Users press this button monthly to test a breaker. It has to push a live contact leaf deep inside, so no metal may lead from finger to leaf.

Heights are from the floor of the cover's round collar, where the button must stop after 2.5 mm of travel:

- collar: 11 mm bore, mouth at +5.5;
- below it, a 7.3 mm bore down to a guide plate from -10.5 to -12.5 with a 4.7 mm hole;
- return spring: 6.6 mm outside, 5.4 inside, standing on the guide plate and 18 mm long at rest;
- leaf: top face at -29.4, to be bent down 1.9 mm at full press.

The button must stay in the cover; a push-on clip for a 4.4 mm shaft is available. 100,000 a year, flame-retardant.

Cap and stem are one moulding in glass-filled, flame-retardant PA6, so about 38 mm of plastic separates finger and leaf.

The cap is 10.6 mm across and 7 mm deep. Its rim lands on the collar's floor, so that a hard push cannot bend the leaf too far. Hollowed to 7.6 mm, it houses the top of the spring and keeps its wall at 1.5 mm under a 2 mm roof.

The stem starts at 4.7 mm and tapers half a degree a side for release from the mould. At the guide it measures about 4.4 mm, which gives 0.3 mm of play and suits the clip beneath. Its length puts the tip 0.6 mm above the resting leaf, so 2.5 mm of travel bends the leaf 1.9 mm. The tip is rounded.

A flat 0.29 mm deep on the cap takes the gate, so its scar cannot rub in the collar.

The model, in CadQuery:

```python
"""Test button. When its cap lands in the cover it has bent the leaf down by LEAF_BEND.

Z = 0 is the top of the cap, which at rest stands 9.5 mm above the collar's floor.
BUTTON_TOP and LEAF_Z are heights from the back of the breaker.
"""

import cadquery as cq

DRAFT = 0.5
WALL = 2
BUTTON_TOP = 74
BUTTON_H = 7
BUTTON_TRAVEL = 2.5
STEM_D = 4.4
BUTTON_D, GATE_FLAT = 10.6, 0.35
LEAF_Z = 35
LEAF_T = 0.12
LEAF_BEND = 1.9


def post(d, z0, z1):
    """Drafted round post or pocket, d across at z0 and narrower at z1."""
    return cq.Workplane("XY", origin=(0, 0, z0)).circle(d / 2).extrude(z1 - z0, taper=DRAFT)


tip = LEAF_Z + LEAF_T - LEAF_BEND + BUTTON_TRAVEL - BUTTON_TOP

# a flat keeps the gate's scar off the cover's collar
flat = (
    cq.Workplane("XY")
    .center(BUTTON_D - GATE_FLAT, 0)
    .rect(BUTTON_D, BUTTON_D)
    .extrude(-BUTTON_H, taper=DRAFT)
)

button = (
    post(BUTTON_D, -BUTTON_H, 0)
    .faces(">Z").edges().fillet(0.8)
    .cut(flat)
    .cut(post(7.6, -BUTTON_H, -WALL))
    .union(post(STEM_D + 0.3, -WALL, tip))
    .faces("<Z").edges().fillet(1.5)
)

result = button
```
